Where there is no room for a hose behind the bracket, a gripper's sprung mounting rod must take its air from the side. It must also keep the gripper from turning.

Heights are from the rod's shoulder, which sits on the gripper.
- Port below: M10 x 1, thread from 2.4 to 8 mm deep, flat seat with a 6 mm hole at 10 mm. Tightening torque 2 N m. The port's rubber boss, 13.5 mm across, stands 0.6 mm above the shoulder until it is squeezed.
- Two M5 hose fittings from opposite sides, each entering 5.5 mm, with a gasket 9 mm across and 1 mm thick under its head.
- Fixed sleeve: hexagonal bore, 6.5 mm across flats, 16.5 mm long. Angle held within 3 degrees.
- Spring: 9.5 mm outside, 8.3 mm inside, fitted at 20.5 mm, closed at 5.1 mm, up to 6 N.
- Stroke: 8 mm or more, ending before the spring closes.
- A retaining cap with an M4 stud, 6.5 mm long, screws into the rear end, flush with the sleeve when extended.
- Height over the cap, whose head is 5 mm thick: 50 mm at most.
- 2,000 pieces a year, used indoors.

Two jobs set the shape: air in from the side, and no rotation.

The rod is turned from 14 mm brass hexagon bar, then milled, and nickel plated. The bar's full section stays for 8 mm above the shoulder. An M5 hole runs across it from flat to flat, 4.7 mm up, and a 3 mm bore leads down from there through the nose. With the fittings in, no spanner reaches the flats; the hexagonal sleeve then holds the rod while the gripper is screwed on.

The gaskets set the size of the bar and the height of the hole. On 12 mm bar they would sit 6 mm from the axis, over the edge of the rubber boss, which reaches 13.5 / 2 = 6.75 mm. Centred at mid-height, they would hang 4.5 - 4 = 0.5 mm below the shoulder and scrape the boss as it is screwed on. The flats of 14 mm bar stand 7 mm out, so the shoulder covers the boss and presses it down, and the gaskets end 4.7 - 4.5 = 0.2 mm above the shoulder. The bevel ends the flat at 7.94 mm, so over the hole 7.94 - 4.7 - 2.5 = 0.74 mm of it is left for them to seal on. A 10 mm block of 12 mm bar would also clear the boss, but its 2 mm would have to come out of the spring's 20.5 mm or go on top of the 50 mm allowed.

The shank is turned to 7.5 mm and milled to a hexagon 6.4 mm across flats. In the 6.5 mm bore that lets it turn by about 1.6 degrees either way. Since no air runs through the shank, its end is free for an M4 thread, 8 mm deep.

A round collar, 8 mm across and 7 mm long, centres the spring. It stops on the sleeve after 20.5 - 7 = 13.5 mm, with the coils still 1.9 mm from closing. The rod is 8 + 20.5 + 16.5 = 45 mm long above the shoulder, and the cap's head brings that to the 50 mm allowed.

The part in FreeCAD (millimetres):

```python
"""Side rod. The air enters its block from the side; its hexagonal shank can't turn in the sleeve."""

import math
import FreeCAD as App
import Part
from FreeCAD import Vector

PORT_D = 10
NOSE_L = 10
ROD_AF = 14  # the shoulder covers the gripper's 13.5 boss, and the gaskets stay outside it
SLIDE_AF, HEX_PLAY, HEX_BLANK_D = 6.5, 0.1, 7.5  # side rod, milled, in a broached bore
COLLAR_D = 8
LONG_COLLAR_L = 7
SIDE_HEX_L = 8
SIDE_PORT_Z = 4.7  # keeps the fittings' 9 mm gaskets above the shoulder
NOSE_THREAD_L = 8
NECK_D, NECK_L = 8.6, 2  # thread relief
SIDE_BORE_D = 3
M5 = 5
M4 = 4
M4_DRILL = 3.3
TAP_DEPTH, CAP_HOLE_L = 8, 10
SLEEVE_L = 16.5
LONG_SPRING_L = 20.5
LEAD_IN, THREAD_LEAD, HEX_BEVEL, DRILL_POINT = 0.3, 0.7, 30, 140
SIDE_ROD_L = SIDE_HEX_L + LONG_SPRING_L + SLEEVE_L


def corner(across_flats):
    """The radius of a hexagon's corners."""
    return across_flats / math.sqrt(3)


def half_section(points):
    """A closed outline of (radius, z), to be revolved about z."""
    outline = [Vector(r, 0, z) for r, z in points]
    return Part.Face(Part.makePolygon(outline + outline[:1]))


def hexagon(across_flats, z):
    """A hexagon at height z, with two of its flats facing y."""
    r = corner(across_flats)
    points = [Vector(r * math.cos(math.radians(a)), r * math.sin(math.radians(a)), z) for a in range(0, 360, 60)]
    return Part.Face(Part.makePolygon(points + points[:1]))


def hex_outline(across_flats, z0, z1, bevel=HEX_BEVEL):
    """(radius, z) over a hexagon whose corners are bevelled at both ends."""
    face, tip = across_flats / 2 - 0.1, corner(across_flats) + 0.1
    drop = (tip - face) * math.tan(math.radians(bevel))
    return [(face, z0), (tip, z0 + drop), (tip, z1 - drop), (face, z1)]


def nose_outline(thread_l):
    """(radius, z) of the M10 x 1 nose, from its tip to the shoulder; a short thread leaves a plain length behind its relief."""
    r, start = PORT_D / 2, thread_l - NOSE_L
    end = start + NECK_L
    return [(r - THREAD_LEAD, -NOSE_L), (r, THREAD_LEAD - NOSE_L), (r, start), (NECK_D / 2, start), (NECK_D / 2, end), *([(r, end), (r, 0)] if end < 0 else [])]


def drill_cone(d, pilot_d=0):
    """How far a drill's point runs on past its full diameter."""
    return (d - pilot_d) / 2 / math.tan(math.radians(DRILL_POINT / 2))


def shank_outline(hex_l, collar_l, length, d, edge):
    """(radius, z) of a rod as turned, from the hexagon to its rear end."""
    collar = hex_l + collar_l
    return [(COLLAR_D / 2, hex_l), (COLLAR_D / 2, collar), (d / 2, collar), (d / 2, length - edge), (d / 2 - edge, length)]


collar, bore_end, floor = SIDE_HEX_L + LONG_COLLAR_L, SIDE_PORT_Z, SIDE_ROD_L - CAP_HOLE_L
cap_hole = [(M4 / 2, SIDE_ROD_L), (M4 / 2, SIDE_ROD_L - TAP_DEPTH), (M4_DRILL / 2, SIDE_ROD_L - TAP_DEPTH), (M4_DRILL / 2, floor), (0, floor - drill_cone(M4_DRILL))]
air_way = [(0, bore_end), (SIDE_BORE_D / 2, bore_end), (SIDE_BORE_D / 2, -NOSE_L)]
section = half_section([*nose_outline(NOSE_THREAD_L), *hex_outline(ROD_AF, 0, SIDE_HEX_L), *shank_outline(SIDE_HEX_L, LONG_COLLAR_L, SIDE_ROD_L, HEX_BLANK_D, LEAD_IN), *cap_hole, *air_way])
rod = section.revolve(Vector(0, 0, 0), Vector(0, 0, 1), 360)
rod = rod.common(hexagon(ROD_AF, -NOSE_L).extrude(Vector(0, 0, NOSE_L + SIDE_ROD_L)))

slide_l = SIDE_ROD_L - collar
slide = hexagon(SLIDE_AF - HEX_PLAY, collar).extrude(Vector(0, 0, slide_l))
rod = rod.cut(Part.makeCylinder(COLLAR_D, slide_l, Vector(0, 0, collar)).cut(slide))

ports = Part.makeCylinder(M5 / 2, 2 * ROD_AF, Vector(0, -ROD_AF, SIDE_PORT_Z), Vector(0, 1, 0))  # M5 ports
rod = rod.cut(ports)

result = rod.removeSplitter()
Part.show(result)
```
